Halfway through a micro servo's gear train, this double gear idles on a 1.6 mm steel shaft, is driven at 1/4.8 by a 10-tooth pinion (module 0.2, shift +0.4) and drives a 45-tooth wheel (module 0.2, shift -0.4), both on one axis 5.82 mm away, 0.02 of which is play. With the supporting boss's top as zero, the driving pinion reaches from -0.3 to 0.95 mm, the driven wheel lies from 1.1 to 2.1, the output's thrust face comes at 2.45, and a wheel passes below at -0.3. The housing is bored to 10.1 mm round this gear's axis and is open toward the other. The gear runs greased at up to 1,300 rpm in both directions, passes 34 N mm when the servo stalls at 6 V, and hands any push on the output down to the boss; yearly need, 100,000.

The shared axis settles the teeth. At module 0.2 and 5.80 mm without play, each mesh must add up to 58 teeth: 48 against the driver's 10, and 13 against the driven 45. Opposite shifts of 0.4 cancel in both meshes and spare the small pinion from undercut.

The 48-tooth wheel measures 9.84 mm over its tips, 0.13 mm from the housing; one more tooth would leave only 0.03 mm. Its face is 0.7 mm. The pinion continues upward from it with no groove, which moulding from steel powder allows.

The bore is reamed to 1.63 mm for free running. That leaves 0.31 mm under the pinion's roots, and the gear is hardened. Overall length is 2.35 mm, so 0.05 mm stays free at each end. The top ends in a plain 0.1 mm hub, which takes the output's push without loading the teeth's ends.

CAD program (build123d, mm):

```python
"""Second gear. It idles on the 1.6 mm shaft, which is a potentiometer's. Z = 0 is the wheel's lower face, 0.05 mm above the boss's top."""

import math
from collections import namedtuple
from build123d import *

Z_DECK = 15.7
Gear = namedtuple("Gear", "module teeth shift addendum", defaults=[1])
PRESSURE_ANGLE = 20
BACKLASH = 0.01
END_PLAY, WHEEL_GAP, HUB_H = 0.05, 0.35, 0.1  # each stack floats by three end plays, which leaves 0.15 between wheels at the least
SECOND_WHEEL = Gear(0.2, 48, -0.4)
SECOND_PINION = Gear(0.2, 13, 0.4, 0.95)
FIRST_FACE = 0.6
SECOND_FACE = 0.7
THIRD_FACE = 1.0
RUN, BREAK = 0.03, 0.1  # running play, broken edge


def tip_d(gear):
    return gear.module * (gear.teeth + 2 * (gear.shift + gear.addendum))


def root_d(gear):
    return gear.module * (gear.teeth + 2 * (gear.shift - 1.25))


Z_FIRST = Z_DECK + 0.2
Z_SECOND = Z_FIRST + FIRST_FACE + WHEEL_GAP
Z_THIRD = Z_SECOND + SECOND_FACE + WHEEL_GAP
Z_OUTPUT = Z_THIRD + THIRD_FACE + WHEEL_GAP
SECOND_LENGTH = Z_OUTPUT - END_PLAY - Z_SECOND
POT_SHAFT = 1.6
HANGING = (Align.CENTER, Align.CENTER, Align.MAX)


def level(z):
    return Plane.XY.offset(z)


def polar(r, angle):
    return r * math.cos(angle), r * math.sin(angle)


def teeth(gear):
    """Outline of an involute gear with round roots and a tooth on +X."""
    alpha, pitch = math.radians(PRESSURE_ANGLE), 2 * math.pi / gear.teeth
    r_pitch = gear.module * gear.teeth / 2
    r_base, r_root, r_tip = r_pitch * math.cos(alpha), root_d(gear) / 2, tip_d(gear) / 2
    thickness = gear.module * (math.pi / 2 + 2 * gear.shift * math.tan(alpha)) - BACKLASH

    def half_angle(r):
        roll = math.acos(min(r_base / r, 1))
        return thickness / (2 * r_pitch) + math.tan(alpha) - alpha - math.tan(roll) + roll

    r_start = max(r_base, r_root + gear.module / 4)
    radii = [r_start + (r_tip - r_start) * (k / 4) ** 1.5 for k in range(5)]
    with BuildSketch() as outline:
        with BuildLine():
            for k in range(gear.teeth):
                middle, foot = k * pitch, half_angle(r_start)
                for side in (-1, 1):
                    Spline([polar(r, middle + side * half_angle(r)) for r in radii])
                ThreePointArc([polar(r_tip, middle + side * half_angle(r_tip)) for side in (-1, 0, 1)])
                ThreePointArc(polar(r_start, middle + foot), polar(r_root, middle + pitch / 2), polar(r_start, middle + pitch - foot))
        make_face()
    return outline.sketch


wheel = SECOND_WHEEL
face = SECOND_FACE
pinion = SECOND_PINION
length = SECOND_LENGTH
shaft = POT_SHAFT
turn = 180 / SECOND_PINION.teeth

with BuildPart() as gear:
    extrude(Rot(0, 0, 180 / wheel.teeth) * teeth(wheel), face)
    extrude(level(face) * Rot(0, 0, turn) * teeth(pinion), length - HUB_H - face)
    with Locations((0, 0, length)):
        Cylinder((root_d(pinion) - RUN) / 2, HUB_H, align=HANGING)
    with Locations(Location((0, 0, 0), (180, 0, 0))):
        CounterSinkHole((shaft + RUN) / 2, (shaft + RUN) / 2 + BREAK, counter_sink_angle=90)

result = gear.part
```
